- The seat of a rough-terrain carrier is screwed onto this piece, which rests on four struts.
- Datum: midline, 30 mm behind the rear seat screws; x forward.
- Seat: four M8 screws from below, at x = 30 and 220, 38 mm each side.
- Struts: 20 mm square steel tubes that meet the underside 95 mm each side. Their middles lie at x = -33 and 277; the front ones lean, and touch over 37 mm.
- Below, four M8 hexagon bolts at x = -45 and 122, 75 mm each side, must be reached from above with a socket once struts and piece are one unit.
- Load: 2 kN from rider and kit, 6 kN in a jolt.
- Outdoors. Two a year.

The piece bridges 310 mm between the struts, and the seat loads it about 60 mm inside each pair. A flat S355 plate does that, laser-cut, chamfered and painted.

It measures 385 × 226 × 6 mm. Each side reaches 8 mm past the struts, which leaves room for a weld. It can't run all round the rear struts: the socket holes there lap about 1 mm over each strut's inner rear corner, so the weld must stop 8 mm short of that corner.

Four 24 mm holes let a socket down to the lower bolts. They also set the thickness, for only 89 mm of width remains beside each front one. In a jolt every seat screw brings 1.5 kN: 1.5 kN × 60 mm on 89 × 6 mm gives 169 MPa, against 355 at yield.

The middle stays whole. A slot of 315 × 40 mm along it would take out 0.6 kg, but make the piece too weak crosswise, where the seat screws stand 57 mm inside the struts and only a 35 mm strip would be left at each end: in a jolt 1.5 kN × 57 mm on 35 × 6 mm gives 407 MPa, 52 past yield, unless the struts' welds take a share. Without the slot, 3 kN × 57 mm on the whole 385 × 6 mm gives 74 MPa.

The model, in build123d:

```python
"""Cradle top. The large holes let a socket through to the base's bolts."""

import math
from build123d import *

POST_TOP = 315
POSTS = ((-40, 17), (122, 0))
CROSSBAR_Z = 297.5
CRADLE_BOLT_Y = 75
CRADLE_T = 6
CRADLE_Y = 95
SEAT_BOLTS = [(x, y) for x in (30, 220) for y in (-38, 38)]


def outline(points, plane=Plane.XY):
    """A face through the corners (u, v), or (u, v, radius) where one is rounded."""
    spots, turns = [Vector(p[0], p[1]) for p in points], []
    for k, p in enumerate(points):
        here, radius = spots[k], p[2] if len(p) > 2 else 0
        a, b = (spots[k - 1] - here).normalized(), (spots[(k + 1) % len(spots)] - here).normalized()
        half = math.acos(max(-1, min(1, a.dot(b)))) / 2
        leg = radius / math.tan(half) if radius else 0
        turns.append([here + a * leg, here + (a + b).normalized() * (radius / math.sin(half) - radius), here + b * leg] if radius else [here])
    edges = []
    for turn, following in zip(turns, turns[1:] + turns[:1]):
        edges += [Edge.make_three_point_arc(*turn)] if len(turn) == 3 else []
        edges += [Edge.make_line(turn[-1], following[0])] if (following[0] - turn[-1]).length > 1e-6 else []
    face = Face(Wire(edges))
    return plane * (face if face.normal_at().Z > 0 else -face)


def oblong(u0, u1, v0, v1, radius=0, plane=Plane.XY):
    return outline([(u0, v0, radius), (u1, v0, radius), (u1, v1, radius), (u0, v1, radius)], plane)


def disc(d, at=(0, 0), bore=0, plane=Plane.XY):
    rims = [Wire.make_circle(size / 2, Plane((*at, 0))) for size in (d, bore) if size]
    return plane * Face(rims[0], rims[1:])


CUT = Mode.SUBTRACT


def sized(d, spots):
    return [(u, v, d) for u, v in spots]


CRADLE_BOLTS = [(x - (POST_TOP - CROSSBAR_Z) * math.tan(math.radians(lean)), y) for x, lean in POSTS for y in (-CRADLE_BOLT_Y, CRADLE_BOLT_Y)]
x0 = -70
x1 = 315
holes = sized(9, SEAT_BOLTS) + sized(24, CRADLE_BOLTS)

with BuildPart() as frame:
    extrude(oblong(x0, x1, -CRADLE_Y - 18, CRADLE_Y + 18, 12), CRADLE_T)
    for x, y, d in holes:
        extrude(disc(d, (x, y)), CRADLE_T, mode=CUT)

result = frame.part
```
